- Covers the nose of a quadcopter's lower deck, which meets gates and ground first.
- Datum: frame centre, x forward; z = 0 at the deck's underside.
- The deck is 2 mm thick. Its nose has two rounded lugs of 3.8 mm radius about (76, ±10.5), with a hollow between them.
- An M3 x 10 screw comes up through each lug into a standoff, over a washer with a 1 mm floor. At least 5 mm of thread must engage.
- Camera hooks lie under the deck as far forward as x = 66.5.
- The ground is at z = -7.65.
- Soft plastics can be moulded but not printed here.
- Outdoors; 300 a year.

Two screws already pass through the nose, so the bumper shares them and needs no fastening of its own. It is a shallow tray: a 1.6 mm floor under the deck and a 1.8 mm lip round its edge, level with the deck's upper face.

The floor's thickness comes from the screw. Ten millimetres, less 1 for the washer, 1.6 for the floor and 2 for the deck, leaves 5.4 mm in the standoff.

The lip follows both lugs and the hollow between them, so the tray can't turn on its screws. The rear edge stops at x = 68.5, which is 2 mm clear of the camera hooks. The holes are 3.4 mm.

I mould it in TPU, which gives under a blow and shrugs off wet grass. Soft plastic creeps under a screw, so these two are tightened less than the others.

The model, in FreeCAD:

```python
"""Front bumper. In the frame's x and y, z = 0 at its underside."""

import math

import FreeCAD as App
import Part
from FreeCAD import Vector

PLATE_T = 2
NOSE_POST = (76, 10.5)
NOSE = [(72, 0, 7), (82, 11.5, 3.8), (69, 18.4, 6), (62, 20.5, 20)]
WINDOW_REAR = 53.5
BUMPER_FLOOR, BUMPER_LIP, BUMPER_HOLE = 1.6, 1.8, 3.4
BUMPER_EDGE = [(68.5, 19.8, 1), (85, 19.8, 0)]


def both_sides(points):
    return [(x, side * y) for x, y in points for side in ((1, -1) if y else (1,))]


def mirrored(half):
    """A whole outline from its left half."""
    return half + [(x, -y, r) for x, y, r in reversed(half) if y]


def profile(corners):
    """A closed outline through corners (x, y, radius)."""
    points = [Vector(x, y, 0) for x, y, _ in corners]
    arcs, ends = [], []
    for i, (x, y, radius) in enumerate(corners):
        corner = points[i]
        if not radius:
            arcs.append(None)
            ends.append((corner, corner))
            continue
        back = (points[i - 1] - corner).normalize()
        ahead = (points[(i + 1) % len(points)] - corner).normalize()
        half_angle = back.getAngle(ahead) / 2
        setback = radius / math.tan(half_angle)
        start, end = corner + back * setback, corner + ahead * setback
        middle = corner + (back + ahead).normalize() * (radius / math.sin(half_angle) - radius)
        arcs.append(Part.Arc(start, middle, end).toShape())
        ends.append((start, end))

    edges = []
    for i, arc in enumerate(arcs):
        if arc:
            edges.append(arc)
        edges.append(Part.LineSegment(ends[i][1], ends[(i + 1) % len(ends)][0]).toShape())
    return Part.Face(Part.Wire(edges))


nose = profile(mirrored(NOSE + [(WINDOW_REAR, NOSE[-1][1], 0)]))
height = BUMPER_FLOOR + PLATE_T

bumper = nose.makeOffset2D(BUMPER_LIP).extrude(Vector(0, 0, height))
bumper = bumper.common(profile(mirrored(BUMPER_EDGE)).extrude(Vector(0, 0, height)))

pocket = nose.translated(Vector(0, 0, BUMPER_FLOOR)).extrude(Vector(0, 0, PLATE_T))
bumper = bumper.cut(pocket)

for x, y in both_sides([NOSE_POST]):
    bumper = bumper.cut(Part.makeCylinder(BUMPER_HOLE / 2, height, Vector(x, y, 0)))

result = bumper.removeSplitter()
Part.show(result)
```
